Two neon lamps must sit under two lenses in a baker's lid, and the same item must keep the lenses in place. Heights are from the lid's baking face, x and y from its centre; mm.

- Fixing: two shell bosses at (79, ±28), faces at 39.5, for ST2.9 screws from below.
- Lenses: flanges 12.8 wide, undersides at 46.0, to be pressed upward round each lamp.
- Lamps: at (82, ±10). Each has a bulb 5 across, from 39.5 up to 49. Below it is a soft silicone sleeve, 6.4 across and 11 long, pushed in from beneath.
- One lamp's light must not reach the other lens.
- Room: a wall at x 89.55 behind, the thermostat at x 66 in front.
- Mains voltage on the lamps; hot air from a 200 °C plate.
- 100,000 a year.

Being next to mains leads in hot air asks for a flame-retardant insulator: glass-filled PBT of V0 grade, injection moulded.

A plate of 17.5 × 68 × 2 mm spans the two bosses, with 3.4 mm holes for the screws. Two cups rise 6.5 mm from it, just the distance from boss faces to lens flanges, so tightening the screws traps both lenses. The cups surround only the lower 6.5 mm of the bulbs. The top 3 mm stand inside the lenses, whose tinted ends face each other at y 0, so with the cups alone each lamp would also shine into the other lens. A rib midway between the cups, centred on x 82.5, keeps the light apart. It tapers from 1 mm thick at its foot to 0.8 mm at its top. To part the flanges too, it is 12.8 mm wide up to a height of 7.8 mm, just short of the lid's roof at 47.5. From there it goes on 9.4 mm wide to a height of 11.8 mm, level with the lenses' tops at 51.3, and its top corners are rounded 1 mm like the lenses' edges. The plastic is black, because so thin a rib would glow through in white. The lenses' ends are only 0.2 mm apart, so their designer is asked to cut each end back 0.6 mm, flange included. The rib, at most 0.9 mm thick there, then has over 0.2 mm on each side. The cups' walls taper from 1.8 to 1.4 mm and release from the mould.

Under each cup a 6 mm hole squeezes the 6.4 mm silicone sleeve, which holds the lamp without a clip. The plate's rear edge, at x 89.0, is 0.55 mm from the wall behind. A plate 18 mm wide would leave only 0.05 mm, which is less than the two mouldings vary, and could foul the wall. The gate is on the front edge, where its mark has free space.

The model, in FreeCAD:

```python
"""Lamp holder. z = 0 is the plate's top, which bears on the bosses 39.5 above the lid's baking face; x and y are from the lid's centre."""

import FreeCAD as App
import Part
from FreeCAD import Vector

WALL = 3
CONSOLE_Z = 50.5
LENS_R = 82.5
LENS_T = 1.5
LAMPS = [(82, 10), (82, -10)]
HOLDER_SCREWS, HOLDER_Z, HOLDER_T = [(79, 28), (79, -28)], 39.5, 2

cup = CONSOLE_Z - WALL - LENS_T - HOLDER_Z
holder = Part.makeBox(
    17.5,
    68,
    HOLDER_T,
    Vector(LENS_R - 2.25 - 17.5 / 2, -34, -HOLDER_T),  # the rear edge stays 0.55 mm clear of the wall behind
)
holder = holder.makeFillet(5, [e for e in holder.Edges if e.BoundBox.ZLength > 1])
for points, radius in [(HOLDER_SCREWS, 1.7), (LAMPS, 3)]:
    for x, y in points:
        holder = holder.cut(Part.makeCylinder(radius, HOLDER_T + 2, Vector(x, y, -HOLDER_T - 1)))

# each cup traps its lens's flange and screens the lower 6.5 mm of its bulb
lens_cup = Part.makeCone(6.4, 6.2, cup).cut(Part.makeCone(4.6, 4.8, cup))
for x, y in LAMPS:
    holder = holder.fuse(lens_cup.translated(Vector(x, y, 0)))

# the rib parts the two lenses, flanges and all; its top corners are rounded like the lenses' edges
rib_side = [(6.4, 0), (6.35, 7.8), (4.7, 7.8), (4.65, 11.8)]
rib_outline = rib_side + [(-x, z) for x, z in reversed(rib_side)]
rib_wire = Part.makePolygon([Vector(LENS_R + x, 1, z) for x, z in rib_outline + rib_outline[:1]])
rib = Part.Face(rib_wire).extrude(Vector(0, -2, 0))
rib = rib.makeFillet(1, [e for e in rib.Edges if e.BoundBox.ZMin > 11.7 and e.BoundBox.YLength > 1])

# 1 mm thick at the foot, 0.8 at the top
section_outline = [(-0.5, 0), (0.5, 0), (0.4, 11.8), (-0.4, 11.8), (-0.5, 0)]
section_wire = Part.makePolygon([Vector(LENS_R - 10, y, z) for y, z in section_outline])
rib_section = Part.Face(section_wire).extrude(Vector(20, 0, 0))
holder = holder.fuse(rib.common(rib_section))

result = holder.removeSplitter()
Part.show(result)
```
